In a rolling-piston helium compressor, a coil spring presses the sliding vane onto the roller. This part closes the spring's hole in the cast-iron cylinder and takes the spring's thrust. Distances are from the pump's axis, along the vane.

- Seat: a 13 mm bore from a shoulder at 58 mm to the cylinder's outside at 63 mm. Inward of the shoulder the hole is 11.5 mm wide.
- The steel shell around the pump has a bore of 64.5 mm radius.
- Spring: 11 mm outside, solid at 9.9 mm. Its vane end moves between 40 and 49 mm, 48 times a second, and it pushes with 12 to 19 N.
- Gas pressure is the same on both sides.
- It works in oil and helium for at least 12,000 hours and cannot be reached after the shell is welded.
- 400 a year; the maker has no press tools.

The spring needs more length than the hole gives it up to the shoulder. A flat disc there would leave 58 − 49 = 9.0 mm at full stroke, and the spring is solid at 9.9. So I make a cup: its rim stops on the shoulder, and its floor lies 4.7 mm further out. That leaves 13.7 mm.

The cup is 5.5 mm long with a 0.8 mm floor. Its outside is 13.03 mm, a press fit in the 13 mm bore, and a 0.25 mm chamfer on the rim leads it in. The 11.5 mm inside continues the cylinder's hole, so the spring meets no step and keeps 0.25 mm of play all round.

The closed end stands 0.5 mm out of the cylinder, and its edge is 0.7 mm from the shell. If the fit ever slipped, the shell would stop the cup with 4 mm still in its seat.

It is turned from mild steel bar, counterbored, parted off and tumbled. Oil protects it, so it stays bare.

CAD program (build123d, mm):

```python
"""Spring cup. Pressed into the cylinder behind the vane spring; its rim lies at z = 0."""

from build123d import *

UP = (0, 0, 1)
CUT = Mode.SUBTRACT
VANE_SPRING_HOLE_D = 11.5
CUP_D = 13
CUP_PRESS = 0.03
CUP_L = 5.5
CUP_FLOOR = 0.8


def rod(d, start, way, length, mode=Mode.ADD):
    with Locations(Plane(start, z_dir=way)):
        Cylinder(d / 2, length, align=(Align.CENTER, Align.CENTER, Align.MIN), mode=mode)


def disc(d, z0, z1, at=(0, 0), mode=Mode.ADD):
    rod(d, (*at, z0), UP, z1 - z0, mode)


with BuildPart() as cup:
    disc(CUP_D + CUP_PRESS, 0, CUP_L)
    chamfer(cup.edges().group_by(Axis.Z)[0], 0.25)
    disc(VANE_SPRING_HOLE_D, 0, CUP_L - CUP_FLOOR, mode=CUT)

result = cup.part
```
